The top end of a force tester's column is an open profile and needs closing against dust and spills. From the lifting screw's axis, the column body spans x = ±40 mm and runs from 0 to 47 mm behind. A thin front cover starts 9.5 mm ahead of it, which leaves an open slot down each side for the carriage, and ends 0.3 mm below the body's top face: ±33.5 mm wide as far as 14 mm ahead, then sloping in to a flat ±22.5 mm wide at 20 mm ahead. The body's end has four M2.5 threads, 5 mm deep, at x = ±36.5 mm, 4.5 and 42.5 mm behind the axis. The screw's end stops 1.5 mm below the column's top face. People will lean a hand on it; 100 are made a year.

A flat plate that follows the outline of body and cover keeps out dust and liquid that fall from above. Bare metal doesn't seal, though: a spill that runs over the edge can creep in through the 0.3 mm gap above the cover, so a thin bead of silicone sealant must go on the top edges of body and cover before the plate. The slots at the sides stay open, and what runs down there can still get in. As the screw stops below the top face, the underside needs no pocket for it.

I mill it from 6061 to 6 mm, 80 x 67 mm overall, and anodise it. Where the outline steps from the 67 mm cover to the 80 mm body, the inside corner has a 3 mm radius, so an ordinary end mill can run round it. The body's outer corners get 1 mm, and the edges of both faces are broken by 0.5 mm for the hand.

The four M2.5 screws are countersunk, which leaves the top flush and easy to wipe. A 10 mm screw has 4 mm left below the plate, inside the 5 mm thread.

The model, in FreeCAD:

```python
"""Top cap."""

import FreeCAD as App
import Part
from FreeCAD import Vector


def pair(a, b):
    return [(-a, b), (a, b)]


CLEARANCE = {2.5: 2.9, 3: 3.4, 4: 4.5, 5: 5.5, 6: 6.6}
SUNK_HEAD = {2.5: (5.6, 1.5), 3: (6.72, 2), 4: (8.96, 2.5), 6: (13.44, 4)}  # ISO 10642: head, key
EDGE = 0.5
BODY_W = 80
BODY_D = 47
BODY_WALL = 6.5
PROFILE_R = 0.5
WALL_X = (BODY_W - BODY_WALL) / 2
CAP_T, CAP_R, CAP_SCREWS = 6, 3, pair(36.5, 4.5) + pair(36.5, 42.5)
COVER_W = 67
COVER_FLAT = 45
COVER_Y = -20
COVER_SHOULDER = -14


def on_z(z, pattern):
    return [Vector(x, y, z) for x, y in pattern]


def mirrored(half):
    return [*half, *((-x, y) for x, y in reversed(half))]


def bored(p, d, depth, lead_in=0):
    hole = Part.makeCylinder(d / 2, depth, p - Vector(0, 0, depth))
    if lead_in:
        hole = hole.fuse(Part.makeCone(d / 2, d / 2 + lead_in, lead_in, p - Vector(0, 0, lead_in)))
    return hole


def countersunk(p, d, through, hole=None):
    hole = hole or CLEARANCE[d]
    return bored(p, hole, through, (SUNK_HEAD[d][0] - hole) / 2)


def cap_outline():
    points = on_z(0, mirrored([(COVER_FLAT / 2, COVER_Y), (COVER_W / 2, COVER_SHOULDER), (COVER_W / 2, 0), (BODY_W / 2, 0), (BODY_W / 2, BODY_D)]))
    return Part.Face(Part.makePolygon(points + points[:1]))


def upright_edges(plate):
    return [e for e in plate.Edges if abs(e.CenterOfMass.z - CAP_T / 2) < 0.1]


def cap_blank():
    """A plate with rounded corners and the edges of both faces broken."""
    plate = cap_outline().extrude(Vector(0, 0, CAP_T))
    inner = [e for e in upright_edges(plate) if abs(e.CenterOfMass.y) < 0.1 and abs(e.CenterOfMass.x) < WALL_X]
    plate = plate.makeFillet(CAP_R, inner)
    outer = [e for e in upright_edges(plate) if abs(e.CenterOfMass.x) > WALL_X]
    plate = plate.makeFillet(2 * PROFILE_R, outer)
    rims = [e for e in plate.Edges if abs(e.CenterOfMass.z - CAP_T / 2) > CAP_T / 2 - 0.1]
    return plate.makeChamfer(EDGE, rims)


cap = cap_blank()
for p in on_z(CAP_T, CAP_SCREWS):
    cap = cap.cut(countersunk(p, 2.5, CAP_T))

result = cap
Part.show(result)
```
